- Holds the top of one landing leg under a spraying drone.
- Datum: the point where the leg's axis meets the body's flat underside.
- Body: two vertical M6 bolts, 5 mm outboard of the datum and 20 mm ahead of and behind it. Each clamps with 5 kN.
- Leg: a plain 20 mm aluminium tube, splayed 14.4° outboard. Its end lies 12 mm down the axis.
- Load: 375 N up the leg in a 3 g landing, with about 8 N m of bending across the aircraft.
- A bent leg must come out with a hand key while the socket stays on the body.
- Mud, stubble and daily rinsing.
- Quantity: 4,000 a year, the same piece left and right.

A sloping clamp under a flat flange would be slow to machine, and at 4,000 a year a mould pays. PA6-GF30 is tough enough for landings and does not corrode.

The barrel is 27 mm across, which leaves 3.5 mm round the tube, and holds 54 mm of it. The leg's end stands on a shoulder, so the landing load does not rely on friction. A 1.5 mm slit on the outboard side and two lugs for M3 screws clamp the tube. Hexagon pockets hold the nuts, so one key frees the leg.

A moulded bore needs draft and would hold the tube only at one end. The core leaves it undersize, and a drill opens it to 20 mm.

The flange is 4 mm thick. Nylon would creep under 5 kN, so its bolt holes are drilled to 10 mm for steel sleeves that carry the clamping force.

CAD program (CadQuery, mm):

```python
"""Leg socket. z = 0 lies on the body's underside; the leg leaves toward +x."""

import math
import cadquery as cq

SIDE_X = 148
BOLT_ASIDE = 5  # the body's bolts stand this far outboard of the datum
LIMITER_D = 10
FLOOR_Z = 562
SCREW_HOLE = 3.4
LEG_D = 20
TRACK = 573
FOAM_D = 44
SKID_Z = FOAM_D / 2
TEE_D = 27
SLIT = 1.5
EAR_AT = 17
EAR_HALF = 5.5
NUT_SINK = 1.2
NUT_FLATS = 5.7
LEG_FLANGE, LEG_BOLT, LEG_SOCKET, LEG_SEAT, LEG_SLIT, LEG_EDGE, LEG_EARS = (34, 57, 4), 20, 66, 12, 26, 16, (40, 58)
SPLAY = math.degrees(math.atan2(TRACK / 2 - SIDE_X, FLOOR_Z - SKID_Z))


def sin(a):
    return math.sin(math.radians(a))


def cos(a):
    return math.cos(math.radians(a))


def tan(a):
    return math.tan(math.radians(a))


def leg_side(offset=0):
    """The XZ plane turned to the leg: local y runs up the leg's axis."""
    plane = cq.Plane(origin=(0, 0, 0), xDir=(cos(SPLAY), 0, sin(SPLAY)), normal=(0, -1, 0))
    return cq.Workplane(plane).workplane(offset=offset)


def flange():
    """The plate under the body; its underside slopes by a slight draft."""
    w, length, t = LEG_FLANGE
    outline = [
        (w / 2, 0),
        (w / 2 - 3, 24),
        (BOLT_ASIDE + 5, length / 2),
        (BOLT_ASIDE - 7, length / 2),
        (3 - w / 2, 16),
        (-w / 2, 0),
    ]
    middle = -t - (LEG_BOLT - 3) * tan(0.55)
    end = middle + length / 2 * tan(0.55)
    profile = (
        cq.Workplane("YZ")
        .polyline([(0, 0), (length / 2, 0), (length / 2, end), (0, middle)])
        .mirrorY()
        .extrude(w, both=True)
    )
    return cq.Workplane("XY").polyline(outline).mirrorX().extrude(-t - 1).intersect(profile)


def clamp_ears():
    """Lugs across the slit."""
    return (
        leg_side()
        .pushPoints([((4 + EAR_AT) / 2, -z) for z in LEG_EARS])
        .slot2D(EAR_AT - 4 + 10, 10)
        .extrude(EAR_HALF, both=True, taper=2)
    )


def nut_pockets():
    """Keep the M3 nuts from turning."""
    return (
        leg_side(EAR_HALF - NUT_SINK)
        .pushPoints([(EAR_AT, -z) for z in LEG_EARS])
        .polygon(6, NUT_FLATS / cos(30))
        .extrude(NUT_SINK + 1)
    )


# Along the leg's axis
throat = (
    leg_side()
    .polyline([(0, -LEG_SEAT), ((LEG_D - 1.3) / 2, -LEG_SEAT), ((LEG_D - 1.7) / 2, 5), (0, 5)])
    .close()
    .revolve(360, (0, 0, 0), (0, 1, 0))
)
# The tube's seat is drilled to size
seat = (
    leg_side()
    .polyline([
        (0, -LEG_SOCKET),
        (LEG_D / 2, -LEG_SOCKET),
        (LEG_D / 2, -LEG_SEAT),
        (LEG_D / 4, 3 - LEG_SEAT),
        (0, 3 - LEG_SEAT),
    ])
    .close()
    .revolve(360, (0, 0, 0), (0, 1, 0))
)
slit = (
    leg_side()
    .center(15, -(LEG_SOCKET + LEG_SLIT) / 2)
    .rect(30, LEG_SOCKET - LEG_SLIT)
    .extrude(SLIT / 2, both=True)
)
edge = leg_side().center(-(40 + LEG_EDGE) / 2, 0).rect(40 - LEG_EDGE, 40).extrude(40, both=True)
screws = (
    leg_side()
    .pushPoints([(EAR_AT, -z) for z in LEG_EARS])
    .circle(SCREW_HOLE / 2)
    .extrude(10, both=True)
)

leg = cq.Plane(origin=(0, 0, 0), xDir=(cos(SPLAY), 0, sin(SPLAY)), normal=(-sin(SPLAY), 0, cos(SPLAY)))
socket = (
    cq.Workplane(leg)
    .workplane(offset=-LEG_SOCKET)
    .circle(TEE_D / 2)
    .extrude(LEG_SOCKET + 10)
    .cut(cq.Workplane("XY").box(100, 100, 50, centered=(True, True, False)))
    .union(flange())
    .union(clamp_ears())
    .cut(throat)
    .cut(seat)
    .cut(slit)
    .cut(edge)
    .cut(screws)
    .cut(nut_pockets())
)

result = (
    socket.copyWorkplane(cq.Workplane("XY"))
    .pushPoints([(BOLT_ASIDE, LEG_BOLT), (BOLT_ASIDE, -LEG_BOLT)])
    .hole(LIMITER_D, 2 * LEG_FLANGE[2])
)
```
